Two of these orbit, opposed, inside a ring of pins in a robot-joint reducer. Each must step back by one pin an orbit. Angles are from the first crank.

- 40 pins, 9.99 mm, on a 229 circle; 21 mm of axial space for each disc.
- Three cranks at radius 63, 0/120/240°, throw 2.2. Sixteen 9 × 18 rollers run on each 46 mm eccentric, without an outer ring.
- Three fixed posts pass through at 60, 180 and 300°: radii 42 to 86, flanks 43 from the crank axes, corners R14. Their foot radii add up to 0.46 at the front disc's face.
- A 44 mm hub turns in the centre.
- 1,568 Nm at 600 orbits a minute, 3,920 Nm starting; up to 7.9 kN on one pin.
- Backlash of the whole unit under one minute of arc. Wrong assembly must show. Grease must pass.
- 2,400 a year.

Pins and rollers both run straight on the disc, so it needs a hard skin over a tough core: 16MnCr5, forged, milled, carburised and ground. The lobes are ground last, because they set the backlash.

- Stepping back one pin an orbit takes 39 lobes. They stand about 0.02 free at tips and roots and closer on the flanks, which carry the load.
- The crank bores are 46 + 2 × 9 = 64.
- The windows clear the posts by 3 mm, of which the orbit takes 2.2. This leaves an 18 mm rim under the lobe roots and 8 mm webs beside the bores.
- The 50 mm centre hole passes the hub with 0.8 to spare.
- The lobes are turned by a quarter of a lobe, so one design, turned over, serves both places.
- Six 6.6 mm holes hold the disc while its lobes are cut, then pass grease. Two are shifted by the throw, so a setting pin shows a disc the wrong way round.

CAD program (CadQuery, mm):

```python
"""Cycloid disc."""

import math
import cadquery as cq

EDGE = 0.5  # broken edges
CRANKS = 3
CRANK_RADIUS = 63
PINS = 40
LOBES = PINS - 1
PIN_CIRCLE = 229
PIN_GROOVE = 10
MESH_EDGE = 0.3  # lead-in for the pins, on the lobes
ECCENTRICITY = 2.2
LOBE_SINK, LOBE_SWELL = 0.05, 0.036  # cut for a smaller pin circle and a thinner pin: free at tips and roots, close on the flanks
BAND_LOW, BAND_HIGH = 31, 73  # the pin band, in which the discs run
BAND_WIDTH = BAND_HIGH - BAND_LOW
DISC_T = BAND_WIDTH / 2 - 0.1
LOBE_PHASE = 360 / LOBES / 4  # a quarter of a lobe, so that one disc turned over serves as the other
SECTORS = [360 / CRANKS * (k + 0.5) for k in range(CRANKS)]  # midway between the cranks
POST_INNER, POST_OUTER, POST_FLANK, POST_CORNER = 42, 86, 43, 14  # radii; the flanks are arcs about the cranks
WINDOW_PLAY = ECCENTRICITY + 0.8  # leaves a rim of 18 under the roots, which spreads the load over the pins
DISC_HOLE = 50
TOOLING_CIRCLE, TOOLING_STEP, TOOLING_HOLE = 184, 64, 6.6  # hold a disc while its lobes are cut, then pass grease
FACE_MARK_RADIUS, FACE_MARK_D = 101, 3  # a dimple toward the first crank; the two marked faces look away from each other
ECCENTRIC_D = 46
ROLLER_D = 9
DISC_BORE = ECCENTRIC_D + 2 * ROLLER_D


def polar(radius, angle):
    return radius * math.cos(math.radians(angle)), radius * math.sin(math.radians(angle))


def in_sectors(circle, count=1, step=0):
    """Places on a circle, in a centred group midway between each two cranks."""
    return [polar(circle / 2, middle + (k - (count - 1) / 2) * step) for middle in SECTORS for k in range(count)]


CRANK_PLACES = [polar(CRANK_RADIUS, 360 / CRANKS * k) for k in range(CRANKS)]
TOOLING_PLACES = [(x + way * ECCENTRICITY, y) for (x, y), way in zip(in_sectors(TOOLING_CIRCLE, 2, TOOLING_STEP), (-1, 0, 0, 0, 0, 1))]
FACE_MARK_PLACE = (FACE_MARK_RADIUS, 0)


def through_hole(d, length, lead=EDGE):
    """A hole up from z = 0, with both mouths chamfered."""
    r = d / 2
    return (
        cq.Workplane("XZ")
        .polyline([(0, 0), (r + lead, 0), (r, lead), (r, length - lead), (r + lead, length), (0, length)])
        .close()
        .revolve(360, (0, 0), (0, 1))
    )


def posts(grow=0):
    """The three posts that join carrier and end plate; grown, the discs' windows for them."""
    return (
        cq.Workplane("XY", origin=(0, 0, -DISC_T / 2))
        .circle(POST_OUTER + grow)
        .circle(POST_INNER - grow)
        .extrude(DISC_T)
        .polarArray(CRANK_RADIUS, 0, 360, CRANKS)
        .circle(POST_FLANK - grow)
        .cutBlind(DISC_T)
        .edges("|Z")
        .fillet(POST_CORNER + grow)
    )


def lobe_point(angle):
    """The disc's edge where a pin touches it: a shortened epicycloid, less the pin's radius. Angle 0 is a root."""
    pin = cq.Vector(*polar(PIN_CIRCLE / 2 - LOBE_SINK, LOBE_PHASE + angle))
    throw = cq.Vector(*polar(ECCENTRICITY, LOBE_PHASE + PINS * angle))
    return pin - throw - (pin - throw * PINS).normalized() * (PIN_GROOVE / 2 - LOBE_SWELL)


steps = 36
outline = cq.Workplane("XY")
for lobe in range(LOBES):
    outline = outline.spline([lobe_point(360 / LOBES * (lobe + 0.5 + k / steps)) for k in range(steps + 1)])

# half the thickness, with its lead-in, then the other half
disc = (
    outline.wire()
    .extrude(DISC_T / 2)
    .faces(">Z")
    .edges()
    .chamfer(MESH_EDGE)
    .mirror("XY", union=True)
)

disc = disc.cut(posts(WINDOW_PLAY))
holes = (
    cq.Workplane("XY", origin=(0, 0, -DISC_T / 2))
    .circle(DISC_HOLE / 2)
    .pushPoints(TOOLING_PLACES)
    .circle(TOOLING_HOLE / 2)
    .extrude(DISC_T)
)
disc = disc.cut(holes)

race = through_hole(DISC_BORE, DISC_T)
for x, y in CRANK_PLACES:
    disc = disc.cut(race.translate((x, y, -DISC_T / 2)))

face_mark = cq.Solid.makeCone(
    0, FACE_MARK_D / 2, FACE_MARK_D / 2, pnt=cq.Vector(*FACE_MARK_PLACE, DISC_T / 2 - FACE_MARK_D / 2)
)
disc = disc.cut(cq.Workplane(obj=face_mark))

result = disc
```
